A thin board slides under a 200 kg patient to carry him from bed to trolley; this is its upper plate, 200 a year. An endless belt 1,780 mm wide slides round it crosswise, so it must be flat, smooth and at most 6 mm thick. Positions are from the trolley's middle. On the nose side a glued edge strip starts at 380 mm. On the root side a separate strip tightens the belt: it slides 10 mm lengthwise either way, and that must push it 2.5 mm outward or let it in. This strip's straight body ends at −353. Metal strips lie on both ends, with six M4 threads each, 904 mm from the middle and every 135 mm from −315 to 360. A lower plate is screwed on with the same screws. The ends pull with up to 2.1 kN. The board is wiped with disinfectant.

The belt slides over nearly the whole face under a patient's weight, so the plate must be hard, smooth and indifferent to disinfectant. Phenolic laminate 5 mm thick is all of these, and one sheet gives the 1,830 mm length without a joint. A router drills it and cuts it out on a vacuum table.

The root edge is a row of 22 ramps, each 80 mm long and 20 high. That slope of 1 in 4 turns the tightening strip's 10 mm shift into 2.5 mm. The row is 1,760 mm long, so it backs the belt's pull over almost its full width and the thin strip can't bow. The ramps' corners are rounded to 5 mm, which a cutter can make inside and out.

At each end six 4.5 mm holes share the pull. If one end took all 2.1 kN, each hole would carry 350 N, or about 18 MPa on the laminate. The holes are plain, as the screw heads lie in the lower plate.

The part in CadQuery (millimetres):

```python
"""Upper panel."""

import cadquery as cq

BOTH = (-1, 1)
CLEAR = {3: 3.4, 4: 4.5, 5: 5.5, 6: 6.6, 8: 9, 10: 11, 12: 12.5}
PANEL = 5
PANEL_X = 915
NOSE_Y = 386
ROOT_Y = -373
NOSE_W = 6
TAKE_UP_W = 14
TAKE_UP_SHIFT = 10
RAMPS = 22
RAMP_L = 80
RAMP_H = 20
RAMP_R = 5
STRIP_X = 904
STRIP_SCREW_Y = [-315 + 135 * k for k in range(6)]

PANEL_END, TAKE_UP_Y = NOSE_Y - NOSE_W, ROOT_Y + NOSE_W
TAKE_UP = TAKE_UP_SHIFT * RAMP_H / RAMP_L
PANEL_ROOT = TAKE_UP_Y + TAKE_UP_W + TAKE_UP + RAMP_H


def ramps(x, y):
    """The corners of a row of ramps about x, which rise toward +X from y."""
    starts = [x + (k - RAMPS / 2) * RAMP_L for k in range(RAMPS)]
    return [corner for start in starts for corner in ((start, y), (start + RAMP_L, y + RAMP_H))]


edge = ramps(0, PANEL_ROOT - RAMP_H)

result = (
    cq.Workplane("XY")
    .polyline([
        (-PANEL_X, PANEL_ROOT),
        (edge[0][0], PANEL_ROOT),
        *edge,
        (PANEL_X, PANEL_ROOT),
        (PANEL_X, PANEL_END),
        (-PANEL_X, PANEL_END),
    ])
    .close()
    .extrude(PANEL)
    .edges("|Z")
    .filter(lambda e: abs(e.Center().x) < STRIP_X)
    .fillet(RAMP_R)
    .faces(">Z")
    .workplane(origin=(0, 0, PANEL))
    .pushPoints([(s * STRIP_X, y) for s in BOTH for y in STRIP_SCREW_Y])
    .hole(CLEAR[4])
)
```
